When a loaded drone lands, its splayed legs try to slide apart. One member joins the left and right side braces of the landing gear to hold them.
- Datum: midpoint between the braces. These are 20 mm tubes running fore and aft, with axes at x ±325.3.
- At each end a two-part plastic tee clamps round the brace and round this member. The tee's bore for it is 20 mm and ends 34 mm from the brace's axis.
- Inside each tee two pegs, 5.8 mm across, face each other vertically, 25 mm from the brace's axis.
- Hard landing: 2,150 N upward on each side's legs, at x ±369. The legs are held at x ±67, 335 mm above this member.
- Mass matters; weather and wet grass; 150 a year.

If the legs' upper mounts gave no help against bending, this member would be pulled with 2,150 × (369 − 67) / 335 = 1,940 N. A straight tube does that with nothing but saw cuts and two drilled holes, in 6061-T6.

The tees fix the outside at 20 mm. With a 1.5 mm wall the section is 87 mm², or 69 mm² at the peg holes, so the stress is 28 MPa. A 2 mm wall would add 44 g for no need.

The tube is 629.6 mm long, which leaves 0.5 mm between its ends and the braces and puts 23.5 mm inside each tee. A 6 mm hole crosses both walls 14.5 mm from each end. The pegs enter it from both sides, so the joint does not rely on friction alone and the tube cannot turn.

The part in CadQuery (millimetres):

```python
"""Cross tie. It is drawn along z from its left end at z = 0, so the brief's datum is at z = TIE_L / 2; the peg holes run along x, which is vertical on the drone."""

import math
import cadquery as cq

GEAR_D = 20
TIE_WALL = 1.5
LEG_SPLAY = 21.5
SKID_X, SLEEVE_D = 369, 30
SKID_Z = SLEEVE_D / 2
BRACE_Z = 126
FOOT_D = 24
TEE_SEAT = 10.5
TEE_PEG = 25
PEG_HOLE = 6
BRACE_X = SKID_X - (BRACE_Z - SKID_Z) * math.tan(math.radians(LEG_SPLAY))


def tube(d, wall, length):
    return cq.Workplane("XY").circle(d / 2).circle(d / 2 - wall).extrude(length)


TIE_L = 2 * (BRACE_X - TEE_SEAT)


def peg_spots(length):
    return TEE_PEG - TEE_SEAT, length - TEE_PEG + TEE_SEAT


length = TIE_L
wall = TIE_WALL

pegs = (
    cq.Workplane("YZ")
    .pushPoints([(0, z) for z in peg_spots(length)])
    .circle(PEG_HOLE / 2)
    .extrude(FOOT_D / 2, both=True)
)
strut = tube(GEAR_D, wall, length).cut(pegs)

result = strut
```
